On each side of a model motorcycle's frame, this spacer carries a moulded shell peg with its root 8 mm off the plate, and it is also the steering's end stop. One M2 stud passes loosely through the frame, along the axes of both spacers and into the peg at each end. Seen along the steering axis, that axis lies 23.4 mm ahead of the spacer's. The turning fork clamp has a corner of 5.1 mm radius, centred 12.5 mm behind the steering axis and 14 mm to the side when the wheel points straight. Steering must reach at least 18 degrees before it is stopped. The shop needs 6,000 a year.

The diameter decides the steering lock. The clamp's corner swings on a radius of 18.8 mm and meets a 3.5 mm spacer at 20 degrees. A 6 mm spacer would stop it at 13 degrees, short of the 18 asked.

At 3.5 mm, an M2 thread leaves a wall of about 0.75 mm. The clamp strikes the side of it, so it is aluminium, turned from 6061-T6 bar and black anodised. It is a plain cylinder 8 mm long, with small lead-ins at the ends. The thread goes right through, so the two spacers screw along the stud like nuts and tighten against the frame from both sides, before the pegs go on.

The part in build123d (millimetres):

```python
"""Front spacer."""

from build123d import *

EDGE = 0.2  # lead-in on turned ends and bores
FRONT_SPACER = [(3.5, 8)], [(2, 8)]


def long(piece):
    return sum(length for _, length in piece[0])


def stepped(steps, inward):
    """(radius, z) along a turned face, with lead-ins at both ends and on every step that stands out."""
    line, z = [], 0
    for k, (d, length) in enumerate(steps):
        before, after = (steps[j][0] if 0 <= j < len(steps) else None for j in (k - 1, k + 1))
        low, high = (EDGE * (d > 1 and length >= 1 and (n is None or not inward and d - n > 2.5 * EDGE)) for n in (before, after))
        way = 1 if inward else -1
        line += [(d / 2 + way * low, z)] * bool(low) + [(d / 2, z + low), (d / 2, z + length - high)] + [(d / 2 + way * high, z + length)] * bool(high)
        z += length
    return line


def turned(piece):
    outside, inside = piece
    bore = stepped(inside, True) if inside else [(0, 0), (0, long(piece))]
    with BuildSketch(Plane.XZ) as section:
        Polygon(*dict.fromkeys((round(r, 6), round(z, 6)) for r, z in stepped(outside, False) + bore[::-1]), align=None)
    revolve(section.sketch, Axis.Z)


piece = FRONT_SPACER

with BuildPart() as part:
    turned(piece)

result = part.part
```
